The lever carries a vacuum door on two stems and tips it 1.4 degrees onto its seat. Datum: toggle-pin height, centred; x toward the toggle, y along.

- Stems at (0, ±29), from z = 20 up, with collars and bellows, 50 mm across, above z = 76. They are 26.94 mm across from z = 69 and 26 mm below. An M8 screw enters each from -x at z = 28 and another from +x at z = 42.
- Pivot pins, 10 x 28, at x = -5, z = 80, ending at y = ±84.5; rollers centred at ±76.5.
- Toggle pins, 10 x 45, at x = 19, z = 0, ending at ±82.6, with 16 mm rollers centred at ±76.5. Links, 18 high, fill |y| = 60 to 70.
- Lift springs, 13 mm, at (-5, ±52), tops at z = 57. The drive plate below reaches z = 9 and x = 6.
- Room: x ±30, |y| 70, z below 92.

With the door loaded by 2.7 kN at z = 215, each pivot takes 3.6 kN. The valve bakes at 120 °C, which brings the lever to as much as 117 °C. One per valve, 300 a year.

The pivot pins set the material. Each overhangs its seat by 7 mm to the roller's centre and is gripped over 13 mm, so 3.6 kN peaks at about 200 MPa at the seat's mouth. I mill the lever from 7075-T6, which still yields well above that after long spells at 117 °C.

The body is 36 mm thick and 140 mm long. It stops at z = 75, under the collars, and only two 15 mm ears rise past the pivots to z = 91. The 27 mm stem bores leave 4.5 mm walls to the faces and 3 mm to the spring pockets. Each stem bears near the bore's mouth, and the slack around its thinner heel lets the two opposed screws set its lean.

A foot bar on the +x side holds the toggle pins. It is cut back beyond |y| = 59.8, so the links sit right beside the rollers. Pin seats are bored to a shoulder, with a smaller hole beyond. At the pivots it lets the air out; at the toggle pins it is blind and only gives the squeezed air room. Spring pockets 45 mm deep hold the long springs straight.

CAD program (OpenSCAD, mm):

```openscad
// Lever.

$fn = 96;
eps = 0.01;

TOP_T = 16;
COLUMN_H = 173;
BASE_T = 7.5;
Z_BASE = 23.5;
Z_COLUMN = Z_BASE + BASE_T;
Z_TOP = Z_COLUMN + COLUMN_H;
Z_HOUSING = Z_TOP + TOP_T;
SHANK_D = 27;
STEM_Y = 29;
STEM_GRIP = 55;
STEM_SCREWS = [[-1, 8], [1, 22]];
BELLOWS_L = 24;
FLANGE_T = 6;
NECK_H = 2;
COLLAR_T = 4;
Z_FLANGE = Z_HOUSING - FLANGE_T - NECK_H;
Z_BELLOWS = Z_FLANGE - BELLOWS_L;
Z_COLLAR = Z_BELLOWS - COLLAR_T;
Z_STEM = Z_COLLAR - 1 - STEM_GRIP;
LINK_L = 24;
LINK_W = 10;
X_DRIVE = -5;
Z_KNEE = 108;
PIVOT_H = 80;
X_KNEE = X_DRIVE + LINK_L;
LEVER_W = 36;
LEVER_L = 140;
LUG_R = 9.5;
BELLY_H = 12;
LEDGE_H = 26;
EAR_T = 15;
EAR_H = PIVOT_H + 11;
LEVER_H = Z_STEM + STEM_GRIP - Z_KNEE;
THRUST_L = LEVER_L - 2 * LINK_W - 0.4;
PIN_D = 10;
PIVOT_PIN_L = 28;
KNEE_PIN_L = 45;
GUIDE_Y = 71;
GUIDE_T = 12;
SPRING_L = 50;
SPRING_Y = 52;
SPRING_SEAT_D = 14;
SPRING_H = 7;
LEAD_IN = 1;
LEAD_ANGLE = 30;
Y_COLUMN = GUIDE_Y + GUIDE_T;
PIN_WAY_T = 2;
Y_PIVOT_PIN = Y_COLUMN + PIN_WAY_T - 0.5 - PIVOT_PIN_L;
Y_KNEE_PIN = Y_COLUMN - 0.4 - KNEE_PIN_L;
PRESS = 0.03;
CLEAR_5 = 5.5;
CLEAR_8 = 9;
SIDES = [-1, 1];

function flared(d, lead_in) = d / 2 + lead_in * tan(LEAD_ANGLE);

// A hole along +z from its mouth at the origin, with a conical lead-in.
module bore(d, depth, lead_in) {
    rotate_extrude()
        polygon([
            [0, -eps],
            [flared(d, lead_in + eps), -eps],
            [d / 2, lead_in],
            [d / 2, depth],
            [0, depth]
        ]);
}

module drill(d, depth) {
    translate([0, 0, -eps])
        cylinder(d = d, h = depth + eps);
}

// A pin is pressed in from each end down to a shoulder; a smaller hole beyond it takes the air.
module pin_seats(x, z, face, floor_y, beyond = 10) {
    for (side = SIDES)
        translate([x, side * face, z])
            rotate([side * 90, 0, 0]) {
                bore(PIN_D - PRESS, face - floor_y, LEAD_IN / 2);
                drill(CLEAR_5, face - floor_y + beyond);
            }
}

// A block centred on x and on y = 0, between two heights.
module block(x, w, l, z0, z1) {
    translate([x - w / 2, -l / 2, z0])
        cube([w, l, z1 - z0]);
}

module body() {
    difference() {
        block(0, LEVER_W, LEVER_L, BELLY_H, EAR_H);
        // gap between the ears
        block(0, LEVER_W + 2, LEVER_L - 2 * EAR_T, LEVER_H, EAR_H + 1);
    }
    // ledge, and the shorter lug below it
    block(X_KNEE, 2 * LUG_R, LEVER_L, BELLY_H, LEDGE_H);
    block(X_KNEE, 2 * LUG_R, THRUST_L, -LUG_R, LEDGE_H);
}

module lever_holes() {
    for (side = SIDES) {
        // stem bores
        translate([0, side * STEM_Y, LEVER_H])
            rotate([180, 0, 0])
                bore(SHANK_D, STEM_GRIP, LEAD_IN / 2);

        // spring seats
        translate([X_DRIVE, side * SPRING_Y, BELLY_H])
            drill(SPRING_SEAT_D, SPRING_H + SPRING_L - BELLY_H);
    }

    // stem screws
    for (screw = STEM_SCREWS, y = [-STEM_Y, STEM_Y])
        translate([screw[0] * LEVER_W / 2, y, Z_STEM + screw[1] - Z_KNEE])
            rotate([0, -screw[0] * 90, 0])
                drill(CLEAR_8, 6);

    pin_seats(X_DRIVE, PIVOT_H, LEVER_L / 2, Y_PIVOT_PIN, 2);
    pin_seats(X_KNEE, 0, THRUST_L / 2, Y_KNEE_PIN);
}

difference() {
    body();
    lever_holes();
}
```
